A cabinet for switchgear, under a table where glass is broken, has two doors side by side. This is the one with the lock, which also holds the other door shut.

Sizes are from the cabinet's centre line:
- The opening is 450 x 322 mm and starts at 17 mm. The other door ends 2 mm on its own side of the line.
- Two hinge pins, 250 mm apart in height, are at 489 mm. Their leaves reach 7 mm to the door's edge.
- The lock's body is 19 mm in diameter. Its 40 mm cam must catch behind the frame's edge at 17 mm.
- A gasket 9 mm wide and 16 mm high, pressed by 2 mm, seals against the frame.
- A 1.5 mm tongue on the other door lies on the frame under this door's edge.

120 a year.

The hinges and the other door fix the width: from 2 mm to 482 mm is 480. A height of 352 mm gives the same 15 mm lap on all four sides of the opening, enough for the 9 mm gasket.

A flat sheet would bow between lock and hinges and leak dust, so I fold all four edges into a tray 14 mm deep. That depth suits the seal as well: with the edges 1.5 mm off the frame, just over the other door's tongue, the inside face stands 14 mm away and squeezes the 16 mm gasket by 2.

The material is 1.5 mm DC01, laser-cut and folded, with the corners notched so that the flanges do not collide. The one hole, 20 mm for the lock, is at mid-height, 40 mm from the free edge. That puts it 25 mm from the frame's edge, well within the cam's reach.

The part in OpenSCAD (millimetres):

```openscad
/* Lock door: x runs from the door's middle, 242 mm from the cabinet's centre line, toward the hinges; the outer face lies on z = 0 and the edges fold toward +z, where the frame is. */

$fn = 96;

SHEET = 1.5;
BEND_R = 1.5;
DOOR = [480, 352, 14];
DOOR_GAP = 4;
LOCK_OFFSET = 42;

DOOR_X = (DOOR[0] + DOOR_GAP) / 2;
DOOR_NOTCH = BEND_R + SHEET + 1;
LOCK_HOLE = 20;

eps = 0.1;

module rounded_rectangle(width, height, r) {
    offset(r = r)
        square([width - 2 * r, height - 2 * r], center = true);
}

// Sheet folded to a U that opens toward +z.
module folded(width, depth, length) {
    linear_extrude(height = length, center = true)
        difference() {
            translate([0, depth])
                difference() {
                    rounded_rectangle(width, 2 * depth, BEND_R + SHEET);
                    rounded_rectangle(width - 2 * SHEET, 2 * depth - 2 * SHEET, BEND_R);
                }
            translate([-width, depth])
                square([2 * width, 2 * depth]);
        }
}

difference() {
    union() {
        rotate([90, 0, 90])
            folded(DOOR[1], DOOR[2], DOOR[0] - 2 * DOOR_NOTCH);
        rotate([90, 0, 0])
            folded(DOOR[0], DOOR[2], DOOR[1] - 2 * DOOR_NOTCH);
    }
    translate([LOCK_OFFSET - DOOR_X, 0, -eps])
        cylinder(d = LOCK_HOLE, h = SHEET + 2 * eps);
}
```
